A bicycle hook is a steel bar, 16 mm wide and 6 mm thick with an M6 thread, that lies against the backs of two horizontal 7 mm steel rods 29 mm apart, and this piece must hold it there with one bolt, put in from the front midway between the rods with an 11 mm lock washer. The hook carries 123 N, 60.5 mm in front of the rods' backs, and so levers on the upper rod; a brace wire between the rods ends 9.8 mm to one side of the bolt. It is in plain view, gets wet now and then, and is needed 80,000 times a year.

The hook pivots on the upper rod, 14.5 mm from the bolt, so the bolt pulls with 123 × 60.5 / 14.5 = 513 N. I let the rods take that pull directly: a strip dips between them to the level of their backs and wraps 100 degrees round the front of each. The load presses it onto the rods, and the resistance welds only keep it in place.

It is stamped from 2.5 mm S355, 18 mm wide, which clears the brace wire. The flat in the middle is 11.1 mm long, just enough for the washer, with a 6.6 mm hole. With the whole pull on the centre line, the net section there sees 313 MPa, under the 355 MPa yield; the washer spreads the load and lowers this.

The inside radius at the flat equals the thickness. Chrome follows welding.

The part in FreeCAD (millimetres):

```python
"""Hook bracket, drawn lying on its back: z = 0 is the level of the rods' backs, z points to the front and y up."""

from math import copysign, cos, radians, sin
import FreeCAD as App
import Part
from FreeCAD import Vector

M6_CLEAR = 6.6
RAIL_D = 7
RAIL_PITCH = 29
BRACKET_W, BRACKET_T, BRACKET_SLOPE, BRACKET_WRAP, BRACKET_LIP = 18, 2.5, 60, 100, 3
BRACKET_R = 1.5 * BRACKET_T
BRACKET_EYE = (RAIL_D + BRACKET_T) / 2
BRACKET_RAMP = (BRACKET_EYE * cos(radians(BRACKET_SLOPE)) + (RAIL_D - BRACKET_T) / 2
                - BRACKET_R * (1 - cos(radians(BRACKET_SLOPE)))) / sin(radians(BRACKET_SLOPE))
BRACKET_FLAT = RAIL_PITCH / 2 - (BRACKET_R + BRACKET_EYE) * sin(radians(BRACKET_SLOPE)) - BRACKET_RAMP * cos(radians(BRACKET_SLOPE))
BRACKET_PATH = [BRACKET_FLAT, (BRACKET_SLOPE, BRACKET_R), BRACKET_RAMP, (-BRACKET_WRAP, BRACKET_EYE), BRACKET_LIP]


def polar(length, angle):
    return Vector(0, length * cos(radians(angle)), length * sin(radians(angle)))


def offset_line(steps, start, offset, heading=0):
    """Straights and tangent bends, one after the other."""
    edges = []
    point = start + polar(offset, heading + 90)
    for step in steps:
        if isinstance(step, tuple):
            turn, radius = step
            radius -= copysign(1, turn) * offset
            middle = point + polar(2 * radius * sin(radians(abs(turn) / 4)), heading + turn / 4)
            end = point + polar(2 * radius * sin(radians(abs(turn) / 2)), heading + turn / 2)
            edges.append(Part.Arc(point, middle, end).toShape())
            heading += turn
        else:
            end = point + polar(step, heading)
            edges.append(Part.makeLine(point, end))
        point = end
    return edges


# Flat stock bent along a centre line.
start = Vector(-BRACKET_W / 2, 0, BRACKET_T / 2)
back = offset_line(BRACKET_PATH, start, -BRACKET_T / 2)
front = offset_line(BRACKET_PATH, start, BRACKET_T / 2)
tip = Part.makeLine(back[-1].Vertexes[-1].Point, front[-1].Vertexes[-1].Point)
root = Part.makeLine(front[0].Vertexes[0].Point, back[0].Vertexes[0].Point)
outline = Part.Wire(back + [tip] + front[::-1] + [root])
half = Part.Face(outline).extrude(Vector(BRACKET_W, 0, 0))

bracket = half.fuse(half.mirror(Vector(0, 0, 0), Vector(0, 1, 0)))
result = bracket.cut(Part.makeCylinder(M6_CLEAR / 2, 3 * BRACKET_T, Vector(0, 0, -BRACKET_T))).removeSplitter()
Part.show(result)
```
